A stepper motor pushes a slider to and fro through this screw, and the slider must stay put when the power is off. All positions are measured from the face of the thrust bearings, towards the motor.

- Thrust bearings: a pair with 5 mm bore, 8.2 mm long together, behind the face. A slotted M5 × 0.5 nut behind them takes out their play. The housing ends at −15.3 mm.
- Bronze nut: Tr8x2, 11 mm long. It works between 47.9 and 99.5 mm.
- Coupling: 5 mm bore, starting at 103.7 mm, with a set screw 3 mm in. The motor's shaft end lies 8 mm inside it.
- Axial force: 195 N at most. Torque: 0.18 N·m at most.
- Dew reaches the screw.
- 50 a year.

The screw is turned from ground stainless 303 bar, with the long thread cut against the tailstock.

Its 8 mm body ends in a shoulder at the bearings. Behind that, a 4.99 mm journal takes the pair, then a 4.2 mm relief lets the lock nut run up against them on 5 mm of M5 × 0.5. The end stops at −13.8 mm, inside the housing.

Only the working stretch is threaded: 58 mm, from 45.7 to 103.7 mm, which covers the nut at both ends of its travel. A 5.3 mm groove gives the threading tool a clean start.

The tail is 7.5 mm long, 0.5 mm short of the motor's shaft, with a flat for the set screw. It is the weakest place the motor's torque passes, and 0.18 N·m stresses it to about 10 MPa.

A 2 mm lead on a 7 mm pitch diameter climbs at 5.2°, shallow enough that friction should hold the slider.

The part in build123d (millimetres):

```python
"""Lead screw. z = 0 is the shoulder at the thrust bearings."""

import math
from build123d import *

FIT = 0.02
LEAD_IN = 0.4
FLAT = 0.5
SHAFT_D = 5
BLOCK_X = 56
THRUST_NIP = 0.3
THRUST_X = THRUST_NIP - BLOCK_X
COUPLING_X = 48
LEAD_D, LEAD, LEAD_ROOT_D, LEAD_ANGLE, LEAD_TIP = 8, 2, 5.5, 30, 0.6  # Tr8x2
LEAD_THREAD_L, LEAD_RELIEF_D, LEAD_RELIEF_L, LEAD_TAIL_L, LEAD_NOSE_L = 58, 5.3, 4, 7.5, 13.8
LEAD_BODY_L = COUPLING_X - THRUST_X
LEAD_FLAT = LEAD_BODY_L + 1
LEAD_RELIEF = (LEAD_BODY_L - LEAD_THREAD_L - LEAD_RELIEF_L, LEAD_BODY_L - LEAD_THREAD_L)
LOCK_RELIEF_D = 4.2
LOCK_RELIEF = (-8.8, -7.7)


def turned(profile):
    """A solid of revolution about z through (diameter, z) points."""
    with BuildPart() as part:
        with BuildSketch(Plane.XZ):
            Polygon(*[(d / 2, z) for d, z in profile], align=None)
        revolve(axis=Axis.Z)
    return part.part


def thread_turn(root_d, width, open_d):
    """One turn of a Tr8x2 groove, from z = 0; width is at its root."""
    root, beyond = root_d / 2, open_d / 2
    mouth = width / 2 + abs(beyond - root) * math.tan(math.radians(LEAD_ANGLE / 2))
    with BuildPart() as part:
        with BuildLine() as helix:
            Helix(LEAD, LEAD, root)
        with BuildSketch(Plane.XZ) as groove:
            Polygon((root, -width / 2), (beyond, -mouth), (beyond, mouth), (root, width / 2), align=None)
        sweep(groove.sketch, path=helix.line, is_frenet=True)
    return part.part


c, d, nose, end = LEAD_IN, SHAFT_D - FIT / 2, -LEAD_NOSE_L, LEAD_BODY_L + LEAD_TAIL_L
(low, high), (relief, start) = LOCK_RELIEF, LEAD_RELIEF
with BuildPart() as part:
    add(turned([(0, nose), (SHAFT_D - 2 * c, nose), (SHAFT_D, nose + c), (SHAFT_D, low), (LOCK_RELIEF_D, low), (LOCK_RELIEF_D, high), (d, high), (d, 0), (LEAD_D - 2 * c, 0), (LEAD_D, c),
                (LEAD_D, relief), (LEAD_RELIEF_D, relief), (LEAD_RELIEF_D, start), (LEAD_D, start), (LEAD_D, LEAD_BODY_L - c), (LEAD_D - 2 * c, LEAD_BODY_L), (d, LEAD_BODY_L), (d, end - c), (d - 2 * c, end), (0, end)]))
    groove = thread_turn(LEAD_ROOT_D, LEAD_TIP, LEAD_D + 0.4)
    for z in range(-LEAD, LEAD_THREAD_L + LEAD, LEAD):
        add(Pos(0, 0, start + z) * groove, mode=Mode.SUBTRACT)
    with Locations((0, SHAFT_D / 2 - FLAT, LEAD_FLAT)):
        Box(SHAFT_D, FLAT, LEAD_TAIL_L, align=(Align.CENTER, Align.MIN, Align.MIN), mode=Mode.SUBTRACT)

result = part.part
```
